Please design the lid for a motor's terminal box. The box's joint plane slopes down rearward by 28°; it passes 29 mm above the underside at the middle. In that plane, from its centre:

- The base's rim is 115 mm long and 108 mm wide, with 8 mm corners.
- Its upright inner walls cross the plane 45 mm forward, 49.5 mm rearward and 47.7 to 48.8 mm to each side. Round the screws, from 17 mm forward to 18 mm rearward, the side walls step in to 44.1 mm.
- Threads for two M5 × 16 screws with 9 mm ribbed washers, which cut through paint, stand 2.5 mm rearward and 49 mm to each side, 11 mm deep.
- A 2 mm sponge gasket must be squeezed to 1.3 mm and no more; it is cut away 9 mm wide from each screw outward.

Leads inside carry 320 V and rise to 53 mm above the underside. A metal lid must be earthed to the base through its screws. The lid may reach 75 mm. It has to find its place without tools, keep out splashed coolant and take knocks in a machine hall. 4,000 a year.

A hood of this shape with thin walls and small locating features suits die casting in A380. The die opens square to the joint face, so rim, lugs, stops and screw holes all come finished from the tool. The part is only tumbled and painted; the screws' ribbed washers cut through the paint and earth the lid to the base.

Walls are 2.5 mm, but 3.5 mm round the screw recesses and 6 to 6.5 mm at the four side lugs, whose roots run up to the roof so that the core can draw. The flat top stands 60 mm above the box's underside, 57.5 mm inside, which clears the leads by 4.5 mm. A bevel runs along the upper edge at the rear and both sides.

The rim is 4.5 mm thick, so an M5 × 16 screw keeps about 9.6 mm in the base. Each screw stands in an open recess outside the sealed space, on a flat seat for its washer.

Under each screw a stop 1.3 mm high meets the base and limits the gasket's squeeze.

Six lugs 3.5 mm long reach past the gasket into the base: four along the sides, one each at front and rear. They locate the lid both ways before the screws go in.

The model, in build123d:

```python
"""Box lid, in its own axes: z = 0 is its joint face, 1.3 mm above the base's rim when closed, with the origin over the rim's centre.

x runs rearward down the slope and z square to the joint, so the flat top lies tilted by 28 degrees.
"""

import math
from build123d import *

DRAFT = 2
CLEAR = {2.5: 2.9, 3: 3.4, 4: 4.5, 5: 5.5}  # ISO 273 clearance holes
GASKET_T, SQUEEZE = 2, 0.7  # closed-cell sponge, squeezed until the lid's cast stops meet the base
GASKET_GAP = GASKET_T - SQUEEZE
WALL = 3
BOX_L = 94
BOX_W = 102
BOX_H = 60
BOX_R = 5
SPLIT_Z = 29
SPLIT_TILT = 28
RIM_L = 115
RIM_W = 108
RIM_R = 8
LID_RIM_T = 4.5
BOX_WALL = 2.5
LID_BEVEL_H = 12
LID_BEVEL_W = 6.5
LID_EDGE_R = 2.5
LID_RIM_BLEND = 2
LID_SCREW_U = 2.5
LID_SCREW_Y = 49
LID_RECESS_R = 5.8
LID_LUGS = (56, 93)
LID_LUG_L = 14
LID_LUG_H = 3.5
LID_STOP_L = 8.4
LID_LUG_T, END_LUGS, END_LUG_L = 2.2, (-42.7, 48.2), 8  # two more lugs meet the front and rear walls
UP = (Align.CENTER, Align.CENTER, Align.MIN)
SPLIT = Plane((0, 0, SPLIT_Z), x_dir=(1, 0, 0)).rotated((0, SPLIT_TILT, 0))
LID_PLANE = SPLIT.offset(GASKET_GAP)


def corners_of(width, height):
    return [(i * width / 2, j * height / 2) for i, j in ((1, 1), (-1, 1), (-1, -1), (1, -1))]


LID_HOLES = [(LID_SCREW_U, LID_SCREW_Y), (LID_SCREW_U, -LID_SCREW_Y)]


def section(points, plane=Plane.XZ):
    """A closed outline; a third number rounds that corner."""
    with BuildSketch() as sketch:
        with BuildLine():
            Polyline([p[:2] for p in points], close=True)
        make_face()
        for x, y, radius in (p for p in points if len(p) == 3):
            fillet(sketch.vertices().sort_by_distance((x, y, 0))[0], radius)
    face = sketch.face()
    return plane * (face if face.normal_at().Z > 0 else -face)


def rounded(plane, length, width, radius, at=(0, 0)):
    with BuildSketch(plane) as sketch:
        with Locations(at):
            RectangleRounded(length, width, radius)
    return sketch.sketch


def pocket(plane, at, length, width, radius, depth, floor_radius=0.0, draft=DRAFT):
    """A drafted block that narrows from the plane along its normal; it is taken out as a recess or added as a lug, stop or seat."""
    with BuildPart() as core:
        extrude(rounded(plane, length, width, radius, at), depth, taper=draft)
        if floor_radius:
            fillet(core.faces().sort_by(Axis(plane.origin, plane.z_dir))[-1].edges(), floor_radius)
    return core.part


def downward(z):
    return Plane((0, 0, z), x_dir=(1, 0, 0), z_dir=(0, 0, -1))


def rim_outline(plane, inset=0.0):
    return rounded(plane, RIM_L - 2 * inset, RIM_W - 2 * inset, RIM_R - inset)


def lid_hood(inset):
    """The hood over the split, in the lid's own axes: upright walls, a bevel all round, a flat top."""
    def level(z, narrower):
        return rounded(Plane.XY.offset(z), BOX_L + 40 - 2 * narrower, BOX_W - 2 * narrower, BOX_R + 0.5 - inset, (-20, 0))

    crease = BOX_H - LID_BEVEL_H
    with BuildPart() as hood:
        loft([level(-10, inset - 1), level(crease - inset * 0.25, inset + 0.6), level(BOX_H - inset, inset * 0.55 + 0.6 + LID_BEVEL_W)], ruled=True)
        fillet(hood.faces().sort_by(Axis.Z)[-1].edges(), LID_EDGE_R - inset / 2)
    return LID_PLANE.to_local_coords(hood.part)


def lid_pin():
    """A cored screw hole."""
    with BuildPart() as pin:
        with Locations((0, 0, -GASKET_GAP)):
            Cone(CLEAR[5] / 2 + 0.35, CLEAR[5] / 2, GASKET_GAP + LID_RIM_T, align=UP)
    return pin.part


top = Plane(LID_PLANE.location.inverse() * Pos(0, 0, BOX_H))
with BuildPart() as room:
    add(lid_hood(BOX_WALL))
    for u, y in LID_HOLES:
        across = 2 * (LID_RECESS_R + WALL + 1)
        add(pocket(downward(45), (u, y + math.copysign(6, y)), across, across + 12, LID_RECESS_R + WALL, 46, draft=1.5), mode=Mode.SUBTRACT)
    for u, y in corners_of(*LID_LUGS):
        add(pocket(downward(47), (u, y + math.copysign(2.5, y)), LID_LUG_L + 4, 11, 2.5, 48, draft=1.5), mode=Mode.SUBTRACT)
    for u in END_LUGS:
        add(pocket(downward(20), (u + math.copysign(4, u), 0), 12, END_LUG_L + 2, 2, 21, draft=1.5), mode=Mode.SUBTRACT)
    extrude(section([(8 - RIM_L / 2, -5), (9 - RIM_L / 2, 15), (-RIM_L, 15), (-RIM_L, -5)]), RIM_W, both=True, mode=Mode.SUBTRACT)
with BuildPart() as rim:
    extrude(rim_outline(Plane.XY), LID_RIM_T, taper=DRAFT)
    fillet(rim.faces().sort_by(Axis.Z)[-1].edges(), LID_RIM_BLEND)
    for u, y in LID_HOLES:  # flat seats for the washers
        add(pocket(Plane.XY, (u, math.copysign(RIM_W / 2 - LID_RECESS_R - 0.1, y)), 2 * LID_RECESS_R + 2, 2 * LID_RECESS_R, 3, LID_RIM_T))
with BuildPart() as lid:
    add(lid_hood(0))
    extrude(rim_outline(Plane.XY, 0.5), BOX_H, taper=DRAFT, mode=Mode.INTERSECT)
    add(rim.part)
    split(bisect_by=top, keep=Keep.BOTTOM)
    add(room.part, mode=Mode.SUBTRACT)
    for u, y in LID_HOLES:
        add(pocket(downward(BOX_H - 15), (u, -y - math.copysign(6, y)), 2 * LID_RECESS_R + 1, 2 * LID_RECESS_R + 13, LID_RECESS_R, BOX_H - 15 - LID_RIM_T, draft=1.5), mode=Mode.SUBTRACT)
    for place in corners_of(*LID_LUGS):
        add(pocket(downward(0), place, LID_LUG_L, LID_LUG_T, 1, LID_LUG_H, draft=5))
    for u in END_LUGS:
        add(pocket(downward(0), (u, 0), LID_LUG_T, END_LUG_L, 1, LID_LUG_H, draft=5))
    for u, y in LID_HOLES:  # stops under the screws
        reach = RIM_W / 2 - 0.2 - LID_SCREW_Y
        add(pocket(downward(0), (u, y + math.copysign(reach / 2, y)), LID_STOP_L, reach, 0.5, GASKET_GAP))
    with Locations(LID_HOLES):
        add(lid_pin(), mode=Mode.SUBTRACT)

result = lid.part
```
